- Holds the bearings and seal of a gearbox's input shaft, and centres the motor adapter on the elbow.
- Datum: crossing of the gearbox axes; stations run towards the motor.
- Elbow (aluminium): 74 mm bore from station 40 to its face at 70, with six M5 threads on an 84 mm circle. A 1 mm shim lies on that face.
- Adapter (aluminium): 96 mm bore from station 70 to 114.
- Bearings: two outer rings, 62 × 14 mm, backs facing each other at stations 57 and 59.
- Lip seal 62 × 7 mm, outer face at 91.
- O-rings 71 × 1.5 to the elbow and 93 × 1.5 to the adapter.
- Bevel thrust up to 1.8 kN, reversing, with 2.2 kN of tooth force. It runs warm, with grease inside.
- 500 a year.

Both outer neighbours are aluminium and get warm. A sleeve of 6061-T6 grows with them, so its two centring fits stay as made. It is turned from hollow bar. Pilot, flange face and spigot are finished in one chucking, because together they line up the motor with the gears.

The pilot is 73.98 mm and the flange 95.98 mm, each with 0.02 mm of play. The flange is 7 mm thick, with six 5.5 mm holes.

Inside, a 2 mm rib of 54 mm bore stands between the bearings. Both outer rings push against it, so it takes thrust either way. The seats are 61.96 mm, tighter than in steel, to hold the rings when the aluminium expands.

A 70 mm tail runs out to station 91 and leaves a 4 mm wall round the seal. It also leaves room beside it for the screw heads. The O-ring grooves leave 1.15 mm for the 1.5 mm cord.

The model, in FreeCAD:

```python
"""Input sleeve."""

import FreeCAD as App
import Part
from FreeCAD import Vector
from math import cos, radians, sin

EDGE = 0.5  # chamfer on joint faces and seats
EDGE_BREAK = 0.3  # on edges that a hand meets
LEAD_IN = 1  # chamfer on threads and where a seal enters
UNDERCUT_W = 2
UNDERCUT = 0.3
SEAT_P7 = 0.04
SPIGOT_PLAY = 0.02  # taken off the sleeves' spigots and pilots: g5 in H6
M5_CLEAR = 5.5
O_GROOVE_W = 2
O_GROOVE_DEPTH = 1.15
BEVEL_BEARING = (35, 62, 18, 14, 17, 6.3, 20)  # 32007, C = 43 kN: 10,000 h at 3,000 rpm under the rated torque, both ways
INPUT_SEAL = (35, 62, 7)
MOUNT = 39
RIB_D, RIB_W = 54, 2
SLEEVE_D, SLEEVE_NOSE = 74, 42
SLEEVE_SCREWS = (30, 90, 150, 210, 270, 330)
SLEEVE_CIRCLE = 84
MESH_SHIM = (74.4, 95, 1)  # bore, outside, thickness: ground to measure, it sets its bevel's mounting distance
RIB_AT = MOUNT + BEVEL_BEARING[2]
CUP_END = RIB_AT + RIB_W + BEVEL_BEARING[3]
SLEEVE_PILOT_D = SLEEVE_D - SPIGOT_PLAY
RIB = [(RIB_D, RIB_AT), (RIB_D, RIB_AT + RIB_W)]
INPUT_JOINT = 70
INPUT_SPIGOT_D = 96
INPUT_GRIP, TAIL_D, TAIL_END = 7, 70, 91  # the flange's thickness; the tail holds the seal
PILOT_RING_AT, SPIGOT_RING_AT = 64.5, 73  # O-ring grooves
INPUT_FLANGE_AT, INPUT_FLANGE_D, INPUT_CUP_D = INPUT_JOINT + MESH_SHIM[2], INPUT_SPIGOT_D - SPIGOT_PLAY, BEVEL_BEARING[1] - SEAT_P7
INPUT_SLEEVE_OUTSIDE = [(SLEEVE_PILOT_D, SLEEVE_NOSE, LEAD_IN), (SLEEVE_PILOT_D, INPUT_FLANGE_AT), (INPUT_FLANGE_D, INPUT_FLANGE_AT, EDGE_BREAK),
                        (INPUT_FLANGE_D, INPUT_FLANGE_AT + INPUT_GRIP, EDGE), (TAIL_D, INPUT_FLANGE_AT + INPUT_GRIP), (TAIL_D, TAIL_END, EDGE)]
INPUT_SLEEVE_INSIDE = [(INPUT_CUP_D, SLEEVE_NOSE, EDGE), (INPUT_CUP_D, RIB_AT), *RIB, (INPUT_CUP_D, RIB_AT + RIB_W), (INPUT_CUP_D, CUP_END), (INPUT_SEAL[1], CUP_END + LEAD_IN),
                       (INPUT_SEAL[1], TAIL_END, 0.8)]


def outer_groove(d, depth, z, width):
    """A square groove in a shaft of diameter d, as (mouth diameter, floor diameter, from z, to z)."""
    return d, d - 2 * depth, min(z, z + width), max(z, z + width)


def o_ring_groove(d, z):
    return outer_groove(d, O_GROOVE_DEPTH, z, O_GROOVE_W)


INPUT_SLEEVE_GROOVES = [outer_groove(SLEEVE_PILOT_D, UNDERCUT, INPUT_FLANGE_AT, -UNDERCUT_W), o_ring_groove(SLEEVE_D, PILOT_RING_AT), o_ring_groove(INPUT_SPIGOT_D, SPIGOT_RING_AT)]


def polar(r, angle):
    return r * cos(radians(angle)), r * sin(radians(angle))


def chamfered(corners):
    """A closed outline as points in the XZ plane, with its chamfers cut."""
    points, out = [Vector(c[0] / 2, 0, c[1]) for c in corners], []
    for k, (corner, point) in enumerate(zip(corners, points)):
        neighbours = points[k - 1], points[(k + 1) % len(points)]
        out += [point + (n - point).normalize() * corner[2] for n in neighbours] if len(corner) > 2 else [point]
    return out


def half_section(outside, inside):
    """The face that a turned piece is revolved from."""
    points = chamfered(outside + inside[::-1])
    return Part.Face(Part.makePolygon(points + points[:1]))


def groove_ring(mouth, floor, z0, z1):
    base = Vector(0, 0, z0)
    return Part.makeCylinder((mouth + EDGE) / 2, z1 - z0, base).cut(Part.makeCylinder(floor / 2, z1 - z0, base))


sleeve = half_section(INPUT_SLEEVE_OUTSIDE, INPUT_SLEEVE_INSIDE).revolve(Vector(0, 0, 0), Vector(0, 0, 1), 360)
for groove in INPUT_SLEEVE_GROOVES:
    sleeve = sleeve.cut(groove_ring(*groove))
for a in SLEEVE_SCREWS:
    sleeve = sleeve.cut(Part.makeCylinder(M5_CLEAR / 2, INPUT_GRIP + 2, Vector(*polar(SLEEVE_CIRCLE / 2, a), INPUT_FLANGE_AT - 1)))

result = sleeve.removeSplitter()
Part.show(result)
```
